A benchtop pipettor moves 96 pistons together. This part carries them in front of a motor-driven plate.

Datum: middle of the piston grid, on the upper face of the plate under the piston heads; y points back, z up.

- Piston plate: 116 x 71 mm, nine M2.5 screws at 36 x 27 mm pitch, with 3 mm sleeves that set the gap above it.
- That gap also holds the heads and a 110 x 71 mm silicone pad.
- Drive plate: face at y = 36; M4 threads at x = ±59, z = 6 and 32; 3 mm dowels at x = ±59, z = 20, 6 mm proud.
- Guard: inside faces at y = -42.8 and x = ±67; M4 screws at x = ±35, z = 32.
- Load: 820 N upward at the datum.
- At full stroke a fixed plate is at z = 61; leave 20 mm for a finger.
- Lifted by hand, so weight counts.
- Wiped with ethanol; 200 a year.

The pistons push 36 mm in front of the drive plate, so the block is a short bracket. The moment is 820 x 36 = 29,500 N mm. The two lower bolts, 32 mm below the top edge, hold it with about 460 N each, which is light for M4.

I mill it from 6061-T6 bar. The four bolt holes run through the full 78 mm, so the bolts go in from the front. Counterbores 4 mm deep keep their heads flush, because the guard is only 0.8 mm away.

The pad's seat is 3 mm deep, like the sleeves, and gives the pad 0.5 mm of play at each side.

Five blind bores, 15 mm wide and 60 mm deep, remove 53 cm³, or 143 g. They stay 2.1 mm above the drilled M2.5 holes. Each opens into a 17 mm seat for a plug, so ethanol finds no pocket. The 38 mm height leaves 23 mm for the finger.

The model, in CadQuery:

```python
"""Piston block."""

import cadquery as cq

PITCH = {2: 0.4, 2.5: 0.45, 3: 0.5, 4: 0.7, 5: 0.8, 6: 1, 8: 1.25}
CLEAR = {2: 2.4, 2.5: 2.9, 3: 3.4, 4: 4.5, 5: 5.5}
SINK = {2: 4.2, 2.5: 5, 3: 6, 4: 7.5, 5: 9}
SIDES = (-1, 1)


def pairs(x, *ys):
    """Places to the left and right of the middle."""
    return [(s * x, y) for y in ys for s in SIDES]


def row(pitch, count, middle=0):
    return [middle + pitch * (k - (count - 1) / 2) for k in range(count)]


DOWEL_IN = 6
DOWEL_SLIP = 3.02
DOWEL_CORE = 2.8
GRID = 9
HEAD_W = 132
HEAD_FRONT = -42
HEAD_R = 4
UPPER_H = 38
UPPER_BACK = 36
BOLT_X, BOLT_SINK = 59, 4
UPPER_BOLTS = pairs(BOLT_X, 6, UPPER_H - 6)
HEAD_DOWELS = pairs(BOLT_X, 20)
PLUG_D, PLUG_T, PLUGS = 17, 3, [(x, UPPER_H / 2) for x in row(22.5, 5)]
HOLLOW_D, HOLLOW_DEEP = 15, 60  # lightening bores behind the plugs
PLATE_SCREWS, PLATE_TAP = [(x, y) for y in row(3 * GRID, 3) for x in row(4 * GRID, 3)], 6.5
PISTON_HEAD_T = 1.4
MAT_L, MAT_W, MAT_T, MAT_R, MAT_SQUEEZE, MAT_PLAY = 110, 71, 2, 4, 0.4, 0.5  # the piston heads squeeze the pad 20 %, and it swells between them
FLANGE_T = PISTON_HEAD_T
MAT_SEAT = FLANGE_T + MAT_T - MAT_SQUEEZE
GUARD_SCREWS, GUARD_TAP = pairs(35, UPPER_H - 6), 9

# workplanes on the drilled faces, facing out of the block
FRONT = cq.Workplane("XZ", origin=(0, HEAD_FRONT, 0))
BACK = cq.Workplane(cq.Plane((0, UPPER_BACK, 0), (-1, 0, 0), (0, 1, 0)))
SEAT = cq.Workplane(cq.Plane((0, 0, MAT_SEAT), (1, 0, 0), (0, 0, -1)))


def drill(body, face, places, d, deep):
    return body.copyWorkplane(face).pushPoints(places).hole(d, deep)


def core_deep(m, deep):
    return deep + 2 * PITCH[m]


def tap(body, face, places, m, deep):
    body = drill(body, face, places, m - PITCH[m], core_deep(m, deep))
    return drill(body, face, places, m, deep)


def dowel_hole(body, face, places, d, deep=DOWEL_IN):
    body = drill(body, face, places, DOWEL_CORE, deep + 2)
    return drill(body, face, places, d, deep + 1)


block = (
    cq.Workplane("XY")
    .center(0, (HEAD_FRONT + UPPER_BACK) / 2)
    .rect(HEAD_W, UPPER_BACK - HEAD_FRONT)
    .extrude(UPPER_H)
    .edges("|Z and <Y")
    .fillet(HEAD_R)
)

# the pad's seat runs out at the back
seat = (
    cq.Workplane("XY")
    .center(0, -MAT_W / 2 - MAT_PLAY + MAT_L / 2)
    .rect(MAT_L + 2 * MAT_PLAY, MAT_L)
    .extrude(MAT_SEAT)
    .edges("|Z and <Y")
    .fillet(MAT_R)
)
block = block.cut(seat)

block = tap(block, SEAT, PLATE_SCREWS, 2.5, PLATE_TAP - 1)
block = dowel_hole(block, BACK, HEAD_DOWELS, DOWEL_SLIP)
block = block.copyWorkplane(FRONT).pushPoints(UPPER_BOLTS).cboreHole(CLEAR[4], SINK[4], BOLT_SINK)
block = drill(block, FRONT, PLUGS, HOLLOW_D, HOLLOW_DEEP)
block = drill(block, FRONT, PLUGS, PLUG_D, PLUG_T)
block = tap(block, FRONT, GUARD_SCREWS, 4, GUARD_TAP)

result = block
```
